A toothed belt drives the roller brush of a floor sweeper through this spindle. Positions are from the outer face of the outer bearing, positive toward the roller.

- Two ball bearings of 12 mm bore fill 0 to 20 mm. A circlip beside them leaves a 27.5 mm opening.
- The pulley, 28 mm long with its hub, ends at 0. It has a 12 mm bore and a keyway for a 4 x 4 x 14 mm round-ended key.
- The roller's plug has a 12 mm bore that starts at 28 mm, and a 4 mm cross pin at 38 mm.
- Pulley and inner rings must be held together endwise, and come apart for service.
- Peak torque 3.5 N m at 1,000 rpm; belt pull 105 N.
- Damp dust; 400 a year.

Torque is low: 3.5 N m in a 12 mm shaft is 10 MPa, and about 14 MPa at the cross hole. Corrosion and clean cutting matter more, so I turn it from 303 stainless bar.

A 16 mm collar fills the 8 mm between bearing and plug. It gives the inner ring a shoulder and passes through the circlip. The shaft is 11.99 mm on both sides of it, so bearings and pulley slide on from one end and the plug from the other.

The outer end stops 0.5 mm short of the pulley's face. An M5 screw in a 12 mm deep thread, with a washer, therefore clamps pulley, rings and collar into one stack.

The keyway is 2.5 mm deep, and the key presses on its side with 583 N, about 27 MPa. Thread and keyway overlap along the shaft, with 1 mm of metal between them; that is the spot to watch.

CAD program (OpenSCAD, mm):

```openscad
// Drive spindle, along z toward the roller. The outer face of the outer bearing is at z = 3, so z is the brief's position plus 3.

$fn = 96;
eps = 0.01;

SEAT_Z = [3, 23];
PLUG_Z = [8, 31, 50];
PIN_Z = 41;
PULLEY_Z = [-25, -7];
KEY = [4, 14];
KEY_Z = -13;
KEY_FLOOR = 3.5;

r = 5.995;
start = PULLEY_Z[0] + 0.5;
end = PLUG_Z[2];

module slot(a, b, w) {
    hull()
        for (p = [a, b])
            translate(p) circle(d = w);
}

module spindle_profile() {
    polygon([
        [0, start], [r - 0.5, start], [r, start + 0.5],
        [r, SEAT_Z[1]], [8, SEAT_Z[1]], [8, PLUG_Z[1]], [r, PLUG_Z[1]],
        [r, end - 0.5], [r - 0.5, end], [0, end]
    ]);
}

difference() {
    rotate_extrude() spindle_profile();

    // The 5 mm hole is tapped M5; the 4 mm one is plain, for the cross pin.
    translate([0, 0, start - eps]) cylinder(d = 5, h = 12 + eps);
    translate([-7, 0, PIN_Z]) rotate([90, 0, 90]) cylinder(d = 4, h = 14);

    // DIN 6885, 2.5 deep
    translate([KEY_FLOOR, 0, 0]) rotate([90, 0, 90])
        linear_extrude(7 - KEY_FLOOR)
            slot([0, KEY_Z - (KEY[1] - KEY[0]) / 2], [0, KEY_Z + (KEY[1] - KEY[0]) / 2], KEY[0]);
}
```
